A hobby servo swings the head of a ball-throwing robot from side to side through this link. The servo's splined shaft points down: 25 teeth, 5.9 outside diameter, with an M3 thread in its end. The head turns on an upright axis 52 in front of the servo's. Its tail is a plate 3.6 thick with a slot 6.3 wide along the line between the axes, lying 18.4 to 22 below the spline's end. The head must swing 18 degrees each way while the servo turns 45. A fixed peg on each side stops the tail at 19 degrees, should the servo overrun. On its 5 V supply the servo stalls at 0.33 N m. The joint runs dry, in an ABS slot, many times a minute; 5,000 links a year.

The two angles fix the crank: r sin 45 / (52 - r cos 45) = tan 18 gives r = 18 mm. The pin slides in the slot at every swing without grease, so the part is acetal, and at this volume it is injection moulded with the spline's teeth in the mould.

A 4 mm arm joins hub and pin. The hub grips 3.3 mm of spline, with 0.02 of clearance on the radius, and an M3 screw from below holds it. The pin hangs 20 mm below the arm and tapers from 6.4 to 6.0, so about 0.25 of play remains in the slot.

At the end of the swing crank and slot stand 45 + 18 = 63 degrees apart, and a stall there puts 0.33 / (0.018 x cos 63) = 40 N on the pin. The worst stall is a little further on, if a wrong pulse drives the tail onto its peg, near the crank's dead centre at 20.3 degrees. With the play taken up, crank and slot then stand 72 degrees apart: the pin takes 0.33 / (0.018 x cos 72) = 59 N, 18 mm below the arm. Its root is cored to 3.2 from above to avoid a sink mark and still has 24 mm³ of section, so the stress is 44 MPa, which acetal, with a yield point of about 65, carries for a short stall.

The part in CadQuery (millimetres):

```python
"""Drive pin. Origin at the end of the servo's spline; the pin hangs down into the slot in the head's tail."""

import math
import cadquery as cq

DRAFT = 1
RIB_DRAFT = 0.6
CLEAR = {2: 2.2, 2.5: 2.8, 2.9: 3.2, 3: 3.2, 4: 4.3, 4.2: 4.5}
OUTLET_Z = 419
SERVO_EARS_Z = 488
SPLINE_D, SPLINE_END, SPLINE_TEETH, SPLINE_DEPTH = 5.9, 15.4, 25, 0.3
CRANK_R, CRANK_PIN_D, CRANK_T = 18, 6, 4
TAIL = (21, 50, 31.6, 3.6)  # width, reach, underside, thickness


def polar(radius, angle, centre=(0, 0)):
    return centre[0] + radius * math.cos(math.radians(angle)), centre[1] + radius * math.sin(math.radians(angle))


def post(place, diameter, start, end, angle=RIB_DRAFT):
    """A round post from the height start, drawn in by the draft angle toward the height end."""
    return cq.Workplane("XY", origin=(*place, start)).circle(diameter / 2).extrude(end - start, taper=angle)


def teardrop(plane, first, first_r, second, second_r):
    """Two circles and the tangents between them."""
    way = math.degrees(math.atan2(second[1] - first[1], second[0] - first[0]))
    spread = math.degrees(math.acos((first_r - second_r) / math.dist(first, second)))
    near = [polar(first_r, way + a, first) for a in (spread, 180, -spread)]
    far = [polar(second_r, way + a, second) for a in (-spread, 0, spread)]
    return (
        plane.moveTo(*near[0])
        .threePointArc(near[1], near[2])
        .lineTo(*far[0])
        .threePointArc(far[1], far[2])
        .close()
    )


def spline_outline(grown):
    """The servo's teeth; one points along y."""
    return [
        polar(SPLINE_D / 2 + grown - SPLINE_DEPTH * (k % 2), 90 + 180 * k / SPLINE_TEETH)
        for k in range(2 * SPLINE_TEETH)
    ]


low, pin = OUTLET_Z + TAIL[2] - (SERVO_EARS_Z - SPLINE_END), (0, -CRANK_R)

crank = teardrop(
    cq.Workplane("XY").workplane(offset=-2), (0, 0), SPLINE_D / 2 + 2.6, pin, CRANK_PIN_D / 2 + 2
).extrude(CRANK_T, taper=DRAFT)

result = (
    crank.union(post((0, 0), SPLINE_D + 4.6, 0, 3.3))
    .union(post(pin, CRANK_PIN_D + 0.4, -2, low))
    .cut(post(pin, 3.2, CRANK_T - 2, low + 2))
    .cut(cq.Workplane("XY").polyline(spline_outline(0.02)).close().extrude(3.3))
    .cut(post((0, 0), CLEAR[3], -2, 0, angle=0))
)
```
